A robot arm stands on a column of 80 × 80 mm slotted profile, and this part is the column's foot. On the column's axis as datum, the profile's end has four M8 threads on a 40 mm square, and a corner bracket on each of its sides brings two M8 bolts, 60 mm out and 20 mm to either side of the middle. A sudden stop tips the machine with 490 N·m, of which its weight, foot included, should take about 180; M12 floor anchors take the rest where the site allows drilling. Elsewhere the machine stands loose, and its controller must be set to 60°/s and 120°/s² instead of the full 180°/s. The foot must lie flat on a workshop floor, within a 650 mm circle, and weigh no more than 35 kg. 800 are made yearly.

The foot should be heavy as well as wide, because some machines stand loose. Steel 15 mm thick and Ø570 weighs 30 kg and alone rights the machine with 30 × 9.81 × 0.285 = 84 N·m.

Four Ø13.5 anchor holes lie on a 262 mm radius, 23 mm from the edge. The worst-placed anchor then takes about 310 / (0.285 + 0.262) = 0.57 kN. The opposite edge, over which the machine tips, bears this pull and the machine's weight of 180 / 0.285 = 0.63 kN, together 1.2 kN. Bending at the bracket's end on that side, 80 mm from the axis, is 1.2 kN × 205 mm = 246 N·m; even if only a strip as wide as a 76 mm bracket carried it, that is 86 MPa, and mild steel yields at 235.

The column is screwed on from below through four countersunk holes, deep enough to keep the heads 0.5 mm above the floor. The brackets' bolts go into eight threads tapped through the plate, so no nuts are needed underneath.

The disc is laser cut, drilled and zinc plated against wet floors.

The model, in CadQuery:

```python
"""Floor plate."""

import cadquery as cq

CLEAR = {2.5: 2.7, 3: 3.4, 4: 4.5, 6: 6.6, 8: 9}
FLOOR_D = 570
FLOOR_T = 15
ANCHOR_R, ANCHOR_HOLE, ANCHOR_ANGLE = 262, 13.5, 10
GRID = 40
FLOOR_SINK = 0.5
FLOOR_SINK_D = 2.24 * 8 + 2 * FLOOR_SINK  # ISO 10642 M8

result = (
    cq.Workplane("XY")
    .circle(FLOOR_D / 2)
    .extrude(FLOOR_T)
    .faces(">Z")
    .workplane(origin=(0, 0, 0))
    .rarray(3 * GRID, GRID, 2, 2)
    .hole(8)
    .rarray(GRID, 3 * GRID, 2, 2)
    .hole(8)
    .polarArray(ANCHOR_R, ANCHOR_ANGLE, 360, 4)
    .hole(ANCHOR_HOLE)
    .faces("<Z")
    .workplane(origin=(0, 0, 0))
    .rarray(GRID, GRID, 2, 2)
    .cskHole(CLEAR[8], FLOOR_SINK_D, 90)
)
```
